- Side cover of an octagonal sensor head; it also lets cooling air in.
- Datum: the carrying plate's top face, octagonal, 526 mm across flats.
- Fixing: eight M4 points, 270 mm from the centre, at the corners. The cover is earthed there, through bare lands on the plate.
- A cap, 570 mm across flats, sits 103 mm above datum, on 1.5 mm foam tape.
- Four sides (0°, 90°, 180°, 270°): a motion detector, 36 wide and 48 high, centred 38 mm up, its case reaching 282 mm and its lens 286 mm from the centre. It must see 180° sideways and straight down. It stands in a sheet box, 94 mm wide and reaching 98.5 mm up, which closes on the cover from behind and keeps fingers out.
- Other four sides: a plate from behind, 120 × 82 mm, with 4 mm air slots, two UV sensors (82 mm apart, 54 mm up) and two lights (82 mm apart, 28 mm up), held by one M4 screw.
- Air enters through foam pads, 60 × 68 mm. One speaker sounds through the side.
- No finger may enter the air openings. Wiped daily.
- 150 a year.

All eight sides fold up from one laser-cut blank of 2 mm aluminium, which is then powder coated. This leaves nothing to weld, and gaps at the corners that are 0.3 mm wide at the inner edges and open to 1.8 mm outside.

The sides lean out by 5°, so the shell grows from 552 mm across flats at the plate to 570 mm at the cap. The floor is cut away to a 512 mm circle, and the rim that remains takes the eight screws. Round each screw hole a 12 mm spot on the rim's underside is kept free of powder, to earth the shell through the plate.

Each detector gets an opening of 88 × 84 mm. Its lens stands nearly 7 mm proud of the shell there, which gives it the view sideways and down. Beside each opening are two fields of seven slots, 3.5 mm wide, too narrow for a finger. The eight fields give about 93 cm² for air, and the speaker sounds through one.

The sensor sides have windows of 108 × 48 mm, crossed by 3 mm bars.

The model, in build123d:

```python
"""Head shell."""

from math import cos, radians, sin, tan
from build123d import *

CLEAR = {3: 3.4, 4: 4.5, 5: 5.5, 6: 6.6, 8: 9}  # ISO 273 medium
SQUARE = (0, 90, 180, 270)  # sides with a motion detector
DIAGONAL = (45, 135, 225, 315)  # faces with a sensor window
SKIN, SEAM, RELIEF = 2, 0.3, 0.5  # folded covers: sheet and inside radius, corner gap, bend relief
HEAD_A, HEAD_H, HEAD_LEAN = 276, 102, 5
HEAD_OPEN_R, HEAD_SCREW_R = 256, 270
NICHE = (88, 84)
NICHE_Y = 55
NICHE_CORNER = 11
LOUVRE, LOUVRES, LOUVRE_PITCH, LOUVRE_AT = (48, 3.5), 7, 8.2, (78, 56)
WINDOW, WINDOW_Y, WINDOW_CORNER, WINDOW_BAR, WINDOW_SCREW_Y = (108, 48), 41, 9, 3, 77


def polar(r, angle, z=0):
    return Vector(r * cos(radians(angle)), r * sin(radians(angle)), z)


def face(angle, apothem, z=0, lean=0):
    """A side of the head: x to the right as seen from outside, y up the side, z outward."""
    return Plane(polar(apothem, angle, z), x_dir=polar(1, angle + 90), z_dir=polar(cos(radians(lean)), angle, -sin(radians(lean)))).location


def pair(pitch):
    return [Pos(-pitch / 2, 0), Pos(pitch / 2, 0)]


def each(*levels):
    """Every place of the first level, followed by every place of the next."""
    places = [Location()]
    for level in levels:
        places = [a * b for a in places for b in (level if isinstance(level, list) else [level])]
    return places


def turn(angle):
    return Rot(0, 0, angle)


PILLARS = [turn(a + 22.5) * Pos(HEAD_SCREW_R, 0) for a in SQUARE + DIAGONAL]


def polygon(sides, apothem, corner=0, rotation=22.5):
    with BuildSketch() as outline:
        RegularPolygon(apothem, sides, major_radius=False, rotation=rotation)
        if corner:
            fillet(outline.vertices(), corner)
    return outline.sketch


def tray(apothem, height, lean=0):
    """An octagonal floor with eight sides folded up from it."""
    bend, half = radians(90 - lean), tan(radians(22.5))
    setback = 2 * SKIN * tan(bend / 2)
    flat, top = apothem - setback, height / cos(radians(lean))
    low, high = ((apothem + y * sin(radians(lean)) - SKIN * cos(radians(lean))) * half - SEAM / 2 for y in (setback, top))
    with BuildPart() as side:
        with BuildSketch(Plane.YZ.offset(flat)):
            Rectangle(2 * (flat * half - RELIEF), SKIN, align=(Align.CENTER, Align.MIN))
        revolve(axis=Axis((flat, 0, 2 * SKIN), (0, -1, 0)), revolution_arc=90 - lean)
        with BuildSketch(Plane(face(0, apothem, 0, lean))):
            Polygon((-low, setback), (low, setback), (high, top), (-high, top), align=None)
        extrude(amount=-SKIN)
    with BuildPart() as folded:
        extrude(polygon(8, flat), SKIN)
        with PolarLocations(0, 8):
            add(side.part)
    return folded.part


with BuildPart() as shell:
    add(tray(HEAD_A, HEAD_H, HEAD_LEAN))
    Hole(HEAD_OPEN_R)
    with Locations(*PILLARS):
        Hole(CLEAR[4] / 2)
    with BuildSketch(*[Plane(face(a, HEAD_A, 0, HEAD_LEAN)) for a in SQUARE]):
        with Locations((0, NICHE_Y)):
            RectangleRounded(*NICHE, NICHE_CORNER)
        with Locations(*each(Pos(0, LOUVRE_AT[1]), pair(2 * LOUVRE_AT[0]))):
            with GridLocations(0, LOUVRE_PITCH, 1, LOUVRES):
                SlotOverall(*LOUVRE)
    with BuildSketch(*[Plane(face(a, HEAD_A, 0, HEAD_LEAN)) for a in DIAGONAL]):
        with Locations((0, WINDOW_Y)):
            RectangleRounded(*WINDOW, WINDOW_CORNER)
            Rectangle(WINDOW[0], WINDOW_BAR, mode=Mode.SUBTRACT)
            Rectangle(WINDOW_BAR, WINDOW[1], mode=Mode.SUBTRACT)
        with Locations((0, WINDOW_SCREW_Y)):
            Circle(CLEAR[4] / 2)
    extrude(amount=-SKIN, mode=Mode.SUBTRACT)

result = shell.part
```
